Six of these links join the arms of a haptic device to its platform, in parallel pairs, and the hand feels their mass. Each spans two pivots 144 mm apart. At both ends an aluminium eye ends in a flat face 11 mm from its pivot, from which a 3 mm dowel stands out 7.2 mm. The dowel has a 1 mm cross hole 2 mm from the face, parallel to the pivot. The two pivots must end up parallel, and all lengths equal. The link carries up to 40 N in tension or compression, reversing constantly, and some have a 2.4 mm lead tied along them. Room air only. Production needs 900 a year.

Length and parallelism matter more than strength here. Drawn 6061-T6 tube, 5 mm across with 1 mm walls, is faced to 144 - 22 = 122 mm, and the eyes butt on its ends, so the facing sets the pivot distance.

Each end is opened to 3.05 mm for 8 mm. That leaves a thin film for adhesive round the dowel and 0.8 mm beyond its end, and a small chamfer leads the dowel in.

A 1 mm hole crosses the tube 2 mm from each end, for a pin through the dowel. Both holes are drilled in one jig, which makes the two eyes parallel.

The tube weighs about 4 g. Over the full 144 mm it would buckle at π² x 69,000 x 26.7 / 144² = 877 N, some twenty times its load, so a solid rod would only add mass.

The model, in FreeCAD:

```python
"""Rod. A tube along x, between the necks of its two eyes."""

import FreeCAD as App
import Part
from FreeCAD import Vector

ROD_LENGTH = 144
LEAD_IN = 0.3
EYE_NECK = 11
ROD_D, ROD_PIN_D, ROD_PINS = 5, 1, (7.8, 13)
ROD_WALL = 1
DOWEL_D = 3
GLUE_PLAY = 0.05
ROD_SEAT = 8
ROD_TUBE = ROD_LENGTH - 2 * EYE_NECK  # the eyes butt on the tube's faced ends, and two pins through each dowel keep them parallel

start = Vector(-ROD_TUBE / 2, 0, 0)
rod = Part.makeCylinder(ROD_D / 2, ROD_TUBE, start, Vector(1, 0, 0))
rod = rod.cut(Part.makeCylinder(ROD_D / 2 - ROD_WALL, ROD_TUBE, start, Vector(1, 0, 0)))

for side in (-1, 1):
    end = Vector(side * ROD_TUBE / 2, 0, 0)
    inward = Vector(-side, 0, 0)
    sink_r = DOWEL_D / 2 + LEAD_IN
    rod = rod.cut(Part.makeCylinder((DOWEL_D + GLUE_PLAY) / 2, ROD_SEAT, end, inward))
    rod = rod.cut(Part.makeCone(sink_r, 0, sink_r, end, inward))

for side in (-1, 1):
    x = side * (ROD_LENGTH / 2 - ROD_PINS[1])
    rod = rod.cut(Part.makeCylinder(ROD_PIN_D / 2, 2 * ROD_D, Vector(x, 0, -ROD_D)))

result = rod
Part.show(result)
```
